A toy duck of 140 g walks on two 3.2 mm round metal legs that stand 75 mm apart and lean up to 20 degrees fore and aft, and each needs a foot that looks the part. Taking the leg's axis on the floor as datum, the leg ends 1 mm up; the foot may reach 35 mm forward, 20 mm back and 18 mm to each side. Pupils push it on by hand and twist it to steer the walk, after which it has to keep its heading, also when someone holds it against the running motor with about 11 N. The order is for 10,000 a year, one shape for left and right.

Because the duck rolls from one foot to the other, the sole is broad in front: 29 mm wide, narrowing to a heel of 9.5 mm radius. It reaches about 29 mm ahead of the leg and 12 mm behind. Three scallops leave four rounded toes, and the shape is symmetrical, so one mould serves both sides.

It is solid polypropylene, 5 mm thick, with sides that taper by 1 degree from the sole.

The leg stops on a 1 mm ledge, which has a 2 mm hole through it. The bore above is 3.3 mm, with six ribs 0.5 mm wide that close it to 3.1 mm. A full bore that tight would be hard to push on, while narrow ribs yield and still grip all round. Nothing keys the foot to the leg, so it can be twisted to any heading and friction holds it there as it walks. Held by a toe against the motor it may still turn, which is to be tested. A countersink guides the leg in.

The model, in CadQuery:

```python
"""Foot."""

from math import asin, cos, degrees, radians, sin
import cadquery as cq

PUSH_FIT = 0.1  # only on the narrow ribs, so that a hand puts the foot on and off
LEAD_IN = 0.3  # on rod ends and bores
CAM_T = 5  # the foot's thickness
CAM_EDGE = 0.4
LEG_D = 3.2
FOOT_R, FOOT_Y = 14.5, 16.5  # the broad end, ahead of the leg
HEEL_R, HEEL_Y = 9.5, 2.5
SCALLOP_R = 8
SCALLOPS = ((-39, 2), (0, 3.2), (39, 2))  # angle from straight ahead, depth
TOE_R = 1.2
SOLE_T, SOLE_HOLE = 1, 2  # the leg stops on this ledge; the foot is twisted on it to trim the walk
CRUSH_RIBS, CRUSH_W, FOOT_PLAY = 6, 0.5, 0.1  # ribs along the foot's bore grip the leg, with this play between them
DRAFT = 1


def polar(radius, angle):
    return radius * cos(radians(angle)), radius * sin(radians(angle))


def egg(radius, nose_radius, distance):
    """A pear cam: a circle about the origin and a nose toward +y, joined by tangents."""
    lean = degrees(asin((radius - nose_radius) / distance))
    (x0, y0), (x1, y1) = polar(radius, lean), polar(nose_radius, lean)
    return (
        cq.Sketch()
        .arc((-x0, y0), (0, -radius), (x0, y0))
        .segment((x0, y0), (x1, distance + y1))
        .arc((x1, distance + y1), (0, distance + nose_radius), (-x1, distance + y1))
        .segment((-x1, distance + y1), (-x0, y0))
        .assemble()
    )


outline = egg(FOOT_R, HEEL_R, FOOT_Y + HEEL_Y)
sole = (
    outline.push([polar(FOOT_R - depth + SCALLOP_R, angle - 90) for angle, depth in SCALLOPS])
    .circle(SCALLOP_R, mode="s")
    .reset()
    .vertices(cq.selectors.BoxSelector((-FOOT_R, -FOOT_R, -1), (FOOT_R, 0, 1)))
    .fillet(TOE_R)
    .reset()
)

# the leg's bore, with its ribs
ribs = (
    cq.Workplane("XY", origin=(0, 0, SOLE_T))
    .polarArray(LEG_D / 2, 0, 360, CRUSH_RIBS)
    .rect(CRUSH_W, CRUSH_W)
    .extrude(CAM_T)
)
core = cq.Workplane("XY", origin=(0, 0, SOLE_T)).circle((LEG_D - PUSH_FIT) / 2).extrude(CAM_T)
bore = (
    cq.Workplane("XY", origin=(0, 0, SOLE_T))
    .circle((LEG_D + FOOT_PLAY) / 2)
    .extrude(CAM_T)
    .cut(ribs)
    .union(core)
)

# the sole lies on z = 0, the leg's hole at the origin
foot = (
    cq.Workplane("XY", origin=(0, -FOOT_Y, 0))
    .placeSketch(sole)
    .extrude(CAM_T, taper=DRAFT)
    .faces(">Z")
    .edges()
    .fillet(CAM_EDGE)
    .cut(bore)
    .faces(">Z")
    .workplane(origin=(0, 0, CAM_T))
    .cskHole(SOLE_HOLE, LEG_D + 2 * LEAD_IN, 90)
)

result = foot
```
